A free-running gear in a robot wrist needs a post to turn on. The gear brings its own ball bearing, 10 × 26 × 8 mm, and the post carries the inner ring.

Datum is the floor of the aluminium gear pocket, heights upward:
- in the floor there is a reamed hole, 10 mm across and 4.5 mm deep, with an M6 thread going on below it;
- the bearing lies from 9 to 17 mm, and its inner ring is 14.5 mm across at the face;
- beside the post, a flange 4 mm high comes to 8.5 mm from its axis.

The gear's two meshes push the same way, so the bearing puts up to 670 N sideways on the post, in either direction. The inner ring must be held fast. Everything runs in grease. 300 a year.

The thread below the reamed hole suggests the fixing: one M6 screw through the middle of the post, with a washer on top. The post is then a sleeve with a 6.6 mm bore, turned from C45 bar.

Its foot, 4 mm long and 9.98 mm across, places it in the reamed hole without touching bottom. A 14 mm collar stands on the floor and lifts the bearing to 9 mm. Its 7 mm radius backs the inner ring and passes the flange by 1.5 mm.

Above the collar, a 10.01 mm seat carries the ring and ends flush with it at 17 mm, under the washer. The ring is pressed on, and the press holds it fast: a ring may be up to 0.12 mm narrower than 8 mm, and the washer then bears on the post alone.

The side load acts 13 mm above the floor. To keep the collar from tilting, the screw must hold 670 × 13 / 7 = 1,240 N, a small part of an M6's preload. At the collar's upper face the sleeve alone sees about 34 MPa.

The model, in FreeCAD:

```python
"""Idler pin. It stands along z, and the pocket's floor lies at z = 64."""

import FreeCAD as App
import Part
from FreeCAD import Vector

PLAY = 0.04  # off the spigot of a pilot
TIGHT = 0.01  # on a shaft that is pressed in
BEARING = {"6000": (10, 26, 8)}


def tight(d):
    """The radius of a seat that is pressed into a bore of this size."""
    return (d + TIGHT) / 2


def make_turned(section):
    """Revolves a half section of (radius, height) points about z."""
    points = [Vector(r, 0, z) for r, z in section]
    face = Part.Face(Part.makePolygon(points + points[:1]))
    return face.revolve(Vector(0, 0, 0), Vector(0, 0, 1), 360)


GEAR_FLOOR_Y = 64
TRANSFER_Y = 73
IDLER_TOP = TRANSFER_Y + BEARING["6000"][2]
IDLER_PIN = [
    (3.3, GEAR_FLOOR_Y - 4),
    (5 - PLAY / 4 - 0.3, GEAR_FLOOR_Y - 4),
    (5 - PLAY / 4, GEAR_FLOOR_Y - 4 + 0.3),
    (5 - PLAY / 4, GEAR_FLOOR_Y),
    (7, GEAR_FLOOR_Y),
    (7, TRANSFER_Y),
    (tight(10), TRANSFER_Y),
    (tight(10), IDLER_TOP - 0.3),
    (tight(10) - 0.3, IDLER_TOP),
    (3.3, IDLER_TOP),
]

result = make_turned(IDLER_PIN)
Part.show(result)
```
